A spring-loaded pin locks a 4 mm thick cam between two plates, and this part houses the pin's spring and guides its thin end. Measured from the cam's mid-plane, the plate on this side runs from 9.5 to 11.5 mm and has a 12 mm reamed hole. The pin is 7 mm thick up to 2.2 mm, where its shoulder must come to rest, and 4 mm from there on. The spring is 7.6 mm outside and 18 mm long when free. It pushes on a 12 mm button whose underside rests at 16.5 mm and must stop after 5 mm of travel. The spring's push is 5 to 9 N; the locked cam may lean on the thin end with about 75 N. Expect dust and damp, and no oil. Make 1,000 a year.

The part is a bearing, a spring pocket and two end stops in one, all round and all dry. Acetal turned from bar does this, with spigot, pocket and reamed bore cut in one chucking.

A 12.08 mm spigot presses into the plate's hole, and the 15 mm body behind it seats on the plate's inner face. The body ends 2.2 mm from the mid-plane, 0.2 mm clear of the cam, and the pin's shoulder rests there.

The floor is 2 mm thick with a 4.1 mm bore. After its chamfer, 75 N gives 75 / (4 × 1.7) = 11 MPa. The 8.2 mm pocket is 7.3 mm deep and keeps the spring straight. Its rim is flush with the plate at 11.5 mm, so it stops the button after 5 mm.

The model, in CadQuery:

```python
"""Index cup."""

import cadquery as cq

TOP_D = 19
PLATE_T = 2
CAM_T = 4
INDEX_NECK = 4
GUIDE_D, GUIDE_SPIGOT, GUIDE_POCKET, GUIDE_FLOOR = 15, 12, 8.2, 2
PLAY, TIGHT, LEAD = 0.1, 0.08, 0.3  # running clearance, press fit in plastics, and the chamfer that leads a pin into its bore
PLATE_IN, PLATE_OUT = TOP_D / 2, TOP_D / 2 + PLATE_T
CAM_SIDE = CAM_T / 2 + 2 * PLAY
INDEX_SPRING_Y = CAM_SIDE + GUIDE_FLOOR

result = (
    cq.Workplane("XY", origin=(0, 0, CAM_SIDE))
    .circle(GUIDE_D / 2)
    .extrude(PLATE_IN - CAM_SIDE)
    .faces(">Z")
    .workplane()
    .circle((GUIDE_SPIGOT + TIGHT) / 2)
    .extrude(PLATE_T)
    .faces(">Z")
    .workplane()
    .cboreHole(INDEX_NECK + PLAY, GUIDE_POCKET, PLATE_OUT - INDEX_SPRING_Y)
    .faces("<Z or >Z")
    .edges()
    .chamfer(LEAD)
)
```
